Holding the still half of a drone's rotor motor and both its shaft bearings is this part's job, four to a drone and 20,000 a year, open to spray. Measured up from its underside on the rotor axis, four M5 screws enter from below at radius 29, bearings 15 × 32 × 9 mm sit at 6 to 15 mm and 39 to 48 mm, a glued stator with a 40 mm bore spans 16 to 41 mm with coils down to 11 mm between radii 27 and 39, a spinning ring 83 to 93 mm across reaches down to 13 mm, and a 46 mm cap on three M3 screws at radius 19.5 closes the bottom. Cooling air and three motor leads pass at radius 39, torque peaks at 10 N·m, and 209 N of lift pulls the lower bearing upward.

Both bearing seats and the stator's seat must share one axis, so the part is turned all over. A forged 6061-T6 blank with tube and flange already formed saves most of the chips that bar would give at 20,000 a year.

The lower bearing enters from below and stops against a shoulder at 15 mm. Lift pushes it into that shoulder, so no glue or clip in the base carries the 209 N. The upper one enters from the top. Both seats are bored 0.02 mm under the bearing's size, and a 28 mm passage joins them.

The tube is 40 mm outside, which leaves a 4 mm wall round the upper bearing. Below 16 mm it steps out to 46 mm: the step locates the stator and gives the cap's M3 screws a 7 mm wall. The flange is 8 mm thick out to radius 34, for the M5 threads, and 3 mm beyond, under the spinning ring. Sixteen 8 mm holes in that thin rim let in air and let out the leads and water.

CAD program (OpenSCAD, mm):

```openscad
// Motor base.

$fn = 192;

EPS = 0.01;
PITCH_M3 = 0.5;
EDGE = 0.5;
MOTOR_BOLT_R = 29;
BEARING_D = 32;
BEARING_W = 9;
BEARING_PRESS = 0.02;
BEARINGS_Z = [6, 39];
BASE_D = 92;
BASE_TUBE = 40;
BASE_H = 48;
BASE_FLANGE = 8;
BASE_RIM = 3;
BASE_WAIST = 28;
BASE_VENTS = 16;
BASE_VENT_R = 39;
BASE_VENT_D = 8;
BEARING_CAP_R = 19.5;
STATOR_Z = 16;

BASE_OUTSIDE = [
    [BASE_TUBE / 2 - EDGE, BASE_H],
    [BASE_TUBE / 2, BASE_H - EDGE],
    [BASE_TUBE / 2, STATOR_Z],
    [23, STATOR_Z],
    [23, BASE_FLANGE],
    [34, BASE_FLANGE],
    [34, BASE_RIM],
    [BASE_D / 2, BASE_RIM],
    [BASE_D / 2, 0]
];

function reversed(points) = [for (i = [len(points) - 1 : -1 : 0]) points[i]];

// From a lead-in at the mouth to the shoulder.
function bearing_seat(mouth, floor_z) =
    let (r = (BEARING_D - BEARING_PRESS) / 2)
    [
        [r + EDGE, mouth],
        [r, mouth + EDGE * sign(floor_z - mouth)],
        [r, floor_z],
        [BASE_WAIST / 2, floor_z]
    ];

LOWER_SEAT = bearing_seat(0, BEARINGS_Z[0] + BEARING_W);
UPPER_SEAT = bearing_seat(BASE_H, BEARINGS_Z[1]);

// A ring of n bores from the underside, the first at the given angle.
module bores(n, r, d, depth, angle = 0) {
    for (k = [0 : n - 1])
        rotate([0, 0, angle + 360 * k / n])
            translate([r, 0, -EPS])
                cylinder(d = d, h = depth + EPS, $fn = 96);
}

difference() {
    rotate_extrude()
        polygon(concat(BASE_OUTSIDE, LOWER_SEAT, reversed(UPPER_SEAT)));

    // Vents
    bores(BASE_VENTS, BASE_VENT_R, BASE_VENT_D, BASE_RIM + EPS);

    // Motor bolts, M5
    bores(4, MOTOR_BOLT_R, 5, BASE_FLANGE + EPS);

    // Bearing cap screws, M3: thread, then the tap drill's blind end
    bores(3, BEARING_CAP_R, 3, 7 + EPS, 45);
    bores(3, BEARING_CAP_R, 3 - PITCH_M3, 7 + 3 * PITCH_M3, 45);
}
```
